A 55 mm square processor package is soldered to a 1.57 mm circuit board, and a cooler is pressed onto it by springs. This part keeps the board flat round the package and anchors the cooler's screws. Measure from the package's centre, on the board's component face. Four M3 shoulder screws at (±32.5, ±32.5) each pull away from the board with 57 N; their 4 mm shoulders stop on the part, the thread runs from 1.5 to 7 mm below the shoulder, and the tips may reach 2.3 mm below the board's face. Eight M2.5 screws come through the board at (±32.5, ±22) and (±22, ±32.5) and reach 3.4 mm above it. A 73 mm square window surrounds the space, and the cooler's underside is 8.5 mm up. The air is warm and dry. 100,000 are needed a year.

The part has to be stiff, hold threads and leave the package free, so it is a flat square ring of mild steel. It is blanked, drilled, tapped and nickel-plated against rust.

The outside is 72 mm, 0.5 mm clear of the window on each side. The inside is 58 mm, 1.5 mm clear of the package. That leaves sides 7 mm wide with all twelve holes on their centre line, and 2 mm of metal on each side of an M3 thread.

The thickness is 5 mm. The M3 screws then have 3.5 mm of engaged thread below their necks, and their tips end 2 mm below the board's face, inside the limit. The M2.5 screws engage over 3.4 mm.

Each corner pull is shared by two screws 10.5 mm away: 57 / 2 × 10.5 = 300 N·mm. On a section of 4 x 5 mm beside the hole this gives about 18 MPa, so stiffness and thread length set the size, not strength. Corners are rounded to 3 mm.

CAD program (CadQuery, mm):

```python
"""Stiffener. The package's centre is at (GPU_X, MIDDLE), not at the origin; z = 0 is the board's component face."""

import cadquery as cq

MIDDLE = 58.4  # y of the package's centre
M = 2.5
GPU_X = 126
RING_OUT, RING_IN, RING_T, RING_R, RING_LINE = 72, 58, 5, 3, 32.5
RING_SCREWS = [(GPU_X + i * a, MIDDLE + j * b) for a, b in ((RING_LINE, 22), (22, RING_LINE)) for i in (-1, 1) for j in (-1, 1)]
SPRING_SCREWS = [(GPU_X + i * RING_LINE, MIDDLE + j * RING_LINE) for i in (-1, 1) for j in (-1, 1)]
SHOULDER_M = 3

opening = (
    cq.Workplane("XY")
    .center(GPU_X, MIDDLE)
    .rect(RING_IN, RING_IN)
    .extrude(RING_T)
    .edges("|Z")
    .fillet(RING_R)
)
ring = (
    cq.Workplane("XY")
    .center(GPU_X, MIDDLE)
    .rect(RING_OUT, RING_OUT)
    .extrude(RING_T)
    .edges("|Z")
    .fillet(RING_R)
    .cut(opening)
)
for d, points in ((M, RING_SCREWS), (SHOULDER_M, SPRING_SCREWS)):
    ring = ring.cut(cq.Workplane("XY").pushPoints(points).circle(d / 2).extrude(RING_T))

result = ring
```
